- Drives the crank that waves a toy's arms, and lets go when a child holds one. Slip is wanted at about 40 mN m on this part.
- Runs loose on a level 2.6 mm steel shaft, which turns with the crank. Distances are along the shaft from the face of its 4.2 mm head, which takes the thrust.
- Driving pinion: acetal, 10 teeth, module 0.5, shifted out by 0.3 module. It points at the shaft from the side, axis at 7.0 mm, end face 6.9 mm from the shaft's axis. Ratio 3 to 1.
- A sprung acetal dog sits against this part at 3.7 mm. Its face, from 2.1 to 4.6 mm radius, will be moulded to match. It can lift 1.1 mm; the spring gives 11.2 N at rest and 2.6 N more per mm.
- The dog's lugs and their drum turn within 6.3 mm radius.
- Case wall: 9.3 mm from the axis.
- 61 to 87 rpm, greased; 100,000 a year.

Gear and ratchet share one disc, because both face the same way. The outer ring carries 30 crown teeth between 7.2 and 8.2 mm radius, outside the dog's drum. Nearer the shaft stand six ramps, from 2.7 to 4.3 mm.

The ramps set the slip. They rise 0.65 mm, so the spring reaches 12.9 N on their crests. At 33° and a mean radius of 3.5 mm, that gives 12.9 x 3.5 x tan 33° = 29 mN m without friction. With a greased friction of about 0.1 on the ramps it becomes 36, and drag on the dog's lugs and on the shaft's head brings it to an estimated 40, as wanted. Dry, at 0.2, it would be about 55. Ramps of 25° would reach 40 only when dry; greased, they would slip at about 30, which is 10 short. Still steeper ramps would slip at more and depend more on friction. Six of them catch again within a sixth of a turn.

I mould it in PA6, since both the pinion and the dog are acetal. The disc is 1.3 mm thick and 16.7 mm across. A 5.6 mm hub runs back to the shaft's head, which makes the 2.7 mm bore 3.7 mm long and steadies the disc against the pinion's push at its rim.

The model, in CadQuery:

```python
"""Clutch crown. Runs loose on the crank shaft; z = 0 is the root of its teeth, 3.7 mm from the face of the shaft's head, and z points away from the head.
CLUTCH_Y and CRANK_SEAT are places along the shaft from the pinion's axis."""

import math
import cadquery as cq

PLAY = 0.2  # a side, between mouldings that move
THICK = 2.6
LOOSE = 0.1
LEAD = (0.4, 0.15)
MODULE, SHIFT, BACKLASH = 0.5, 0.3, 0.1
PINION_TEETH = 10
WHEEL_TEETH = 30
CROWN_TOOTH = 2.1 * MODULE
CLUTCH_Y = -MODULE * (PINION_TEETH / 2 + 1.3 + SHIFT)
CASE_DEEP = 9.2
CRANK_HEAD = (4.2, 2)
CRANK_SEAT = CRANK_HEAD[1] + PLAY - CASE_DEEP  # the clutch crown runs against the shaft's head
RAMPS, RAMP_ANGLE, RAMP_H, RAMP_R = 6, 33, 0.65, (2.7, 4.3)  # the angle is for greased ramps, with a friction of about 0.1


def bore(d, start, end):
    """A hole along z, with a lead-in where it starts."""
    long, mouth = math.copysign(LEAD[0], end - start), d / 2 + LEAD[1]
    return (
        cq.Workplane("XZ")
        .polyline([(0, start), (mouth, start), (d / 2, start + long), (d / 2, end), (0, end)])
        .close()
        .revolve(360, (0, 0, 0), (0, 1, 0))
    )


PRESSURE = math.radians(20)


def half_tooth(teeth, shift, r, module=MODULE, pressure=PRESSURE):
    """Half the angle that an involute tooth takes at radius r."""
    pitch = module * teeth / 2
    a = math.acos(min(pitch * math.cos(pressure) / r, 1))
    thick = module * (math.pi / 2 + 2 * shift * math.tan(pressure)) - BACKLASH / 2
    return thick / (2 * pitch) + math.tan(pressure) - pressure - math.tan(a) + a


def crown_ring(teeth):
    return MODULE * teeth / 2 - 0.3, MODULE * teeth / 2 + 0.7


def loft_tooth(radii, sections):
    """A tooth along +x, lofted between two sections (y, z) at the two radii."""
    return (
        cq.Workplane("YZ", origin=(radii[0], 0, 0))
        .polyline(sections[0])
        .close()
        .workplane(offset=radii[1] - radii[0])
        .polyline(sections[1])
        .close()
        .loft(ruled=True)
    )


def crown_tooth(teeth, pinion):
    """One tooth of a crown wheel, on z = 0 along +x: at each radius it is the rack that rolls on the pinion there."""
    axis, sections = MODULE * (pinion / 2 + 1.3 + SHIFT), []
    for r in crown_ring(teeth):
        roll = r * pinion / teeth
        slope = math.tan(math.acos(MODULE * pinion / 2 * math.cos(PRESSURE) / roll))
        half = lambda z: math.pi * r / teeth - roll * half_tooth(pinion, SHIFT, roll) - BACKLASH / 2 + (axis - z - roll) * slope
        root = min(half(-0.1), 0.42 * 2 * math.pi * r / teeth)
        tip = half(CROWN_TOOTH)
        sections.append([(-root, -0.1), (root, -0.1), (tip, CROWN_TOOTH), (-tip, CROWN_TOOTH)])
    return loft_tooth(crown_ring(teeth), sections)


def ramp():
    """One tooth of the clutch, on z = 0 along +x. Its flanks run toward the axis, and rise by RAMP_ANGLE at their middle."""
    run, sections = 1 / math.tan(math.radians(RAMP_ANGLE)), []
    for r in RAMP_R:
        half = lambda z: (0.2 + (RAMP_H - z) * run) * r / (sum(RAMP_R) / 2)
        sections.append([(way * half(z), z) for way, z in ((-1, -0.01), (1, -0.01), (1, RAMP_H), (-1, RAMP_H))])
    return loft_tooth(RAMP_R, sections)


seat = CRANK_SEAT - CLUTCH_Y

gear = cq.Workplane("XY").circle(crown_ring(WHEEL_TEETH)[1] + 0.15).extrude(-1.3)
for tooth, count in ((crown_tooth(WHEEL_TEETH, PINION_TEETH), WHEEL_TEETH), (ramp(), RAMPS)):
    for i in range(count):
        gear = gear.union(tooth.rotate((0, 0, 0), (0, 0, 1), i * 360 / count))
gear = gear.union(cq.Workplane("XY", origin=(0, 0, seat)).circle(5.6 / 2).extrude(-1 - seat))
gear = gear.cut(bore(THICK + LOOSE, seat, 0))

result = gear
```
